The first compound gear of a servo turns on a fixed 1.5 mm steel pin and rests on a pad of 1.4 mm radius; heights are from that pad. A brass pinion with 7 teeth of module 0.3 and shift 0.45 drives it from 7.13 mm away, between -0.28 and 1.12 mm high. On the same side, at 7.1 mm, it drives a wheel with 32 teeth of module 0.35 and shift -0.35, from 1.32 to 2.72 mm high. The steps are 5.7:1 and 4:1. Another gear on the same pin sits on top of it at 3.12 mm. Opposite, 8.9 mm away, an output wheel of 6.95 mm tip radius also starts at 3.12 mm. It turns at about 3,500 rpm in grease and passes on 0.023 N m at stall. Volume is 100,000 a year.

High speed and a light load decide the material. Stall puts only 0.023 / 0.00142 = 16 N on the small teeth, and acetal runs quietly and with low friction on steel and brass. It is injection moulded, with both rows of teeth in one piece.

The ratios give a 40-tooth wheel, 12.5 mm across and 0.9 mm thick, and an 8-tooth pinion 2.18 mm long. The pinion's profile is shifted out by 0.55 module, so 0.39 mm of wall is left between its roots and the 1.53 mm bore.

The output wheel's tips come within 1.95 mm of this axis, and the pinion's tips reach 1.90 mm. That is too close in plan, so the pinion's teeth are bevelled back to a 2.6 mm collar. Their tips end about 0.4 mm below the output teeth, while the collar carries the gear above. A dish 0.1 mm deep under the wheel keeps the gate marks off the pad.

CAD program (build123d, mm):

```python
"""First gear. Its pinion's teeth are bevelled back to a collar that carries gear 3, and so stay a row's gap under the output gear's."""

from math import acos, cos, degrees, hypot, pi, radians, sin, sqrt, tan
from build123d import *

PRESSURE_ANGLE, THINNING = 20, 0.02
WHEEL_1 = (0.3, 40, -0.5, 1.3, 0.95)
PINION_1 = (0.35, 8, 0.55, 0.88, 1.25)
PIN_D = 1.5
PIN_CHAMFER = 0.1
PIN_PLAY = 0.03
END_PLAY = 0.02
ROW_GAP = 0.4
G1_Z = 18.55
G1_WHEEL = 0.9
G1_HUB_R = 1.4
G1_COLLAR_R = 1.3
G1_DISH_R = 2.7
G1_DISH_H = 0.1
G2_Z = G1_Z + G1_WHEEL + ROW_GAP
G2_WHEEL = 1.4
G3_Z = G2_Z + G2_WHEEL + ROW_GAP
G1_PINION = G3_Z - END_PLAY - G1_Z - G1_WHEEL


def level(z):
    return Plane.XY.offset(z)


def tip_radius(gear):
    module, count, shift, addendum, _ = gear
    return module * (count / 2 + shift + addendum)


def teeth(z, gear, tooth_at=None, gap_at=None):
    """Involute teeth with fully rounded roots; a tooth or a gap faces the angle given."""
    module, count, shift, _, dedendum = gear
    pressure, step = radians(PRESSURE_ANGLE), 360 / count
    base, tip, root = module * count / 2 * cos(pressure), tip_radius(gear), module * (count / 2 + shift - dedendum)
    involute = lambda angle: tan(angle) - angle
    half = lambda r: degrees((pi / 2 + 2 * shift * tan(pressure) - THINNING) / count + involute(pressure) - involute(acos(min(base / r, 1))))
    point = lambda r, angle: (r * cos(radians(angle)), r * sin(radians(angle)))
    heel = root + 0.4 * module
    if heel > base:  # on a wheel, the root's round is tangent to both flanks
        blend = 0
        for _ in range(10):
            blend = base * radians(step / 2 - half(root + blend))
        heel = hypot(base, sqrt((root + blend) ** 2 - base**2) - blend)
    foot = max(base, heel)
    radii = [foot + (tip - foot) * share for share in (0, 0.15, 0.4, 0.7, 1)]
    first = tooth_at if gap_at is None else gap_at + step / 2
    with BuildSketch(level(z)) as outline:
        with BuildLine():
            for mid in (first + k * step for k in range(count)):
                Spline([point(r, mid - half(r)) for r in radii])
                Line(point(tip, mid - half(tip)), point(tip, mid + half(tip)))
                Spline([point(r, mid + half(r)) for r in reversed(radii)])
                ThreePointArc(point(heel, mid + half(foot)), point(root, mid + step / 2), point(heel, mid + step - half(foot)))
                if heel < foot:
                    Line(point(heel, mid - half(foot)), point(foot, mid - half(foot)))
                    Line(point(foot, mid + half(foot)), point(heel, mid + half(foot)))
        make_face()
    return outline.sketch


top, bevel = G1_WHEEL + G1_PINION, tip_radius(PINION_1) - G1_COLLAR_R
with BuildPart() as gear:
    extrude(teeth(0, WHEEL_1, tooth_at=180), G1_WHEEL)
    extrude(teeth(G1_WHEEL, PINION_1, gap_at=180), G1_PINION)
    with BuildSketch(Plane.XZ):
        Polygon((G1_COLLAR_R, top), (G1_COLLAR_R + 2 * bevel, top - 2 * ROW_GAP), (G1_COLLAR_R + 2 * bevel, top), align=None)
    revolve(axis=Axis.Z, mode=Mode.SUBTRACT)
    with BuildSketch():  # dish round the gates
        Circle(G1_DISH_R)
        Circle(G1_HUB_R, mode=Mode.SUBTRACT)
    extrude(amount=G1_DISH_H, taper=30, mode=Mode.SUBTRACT)
    with Locations((0, 0, top)):
        CounterSinkHole((PIN_D + PIN_PLAY) / 2, PIN_D / 2 + PIN_CHAMFER)

result = gear.part
```
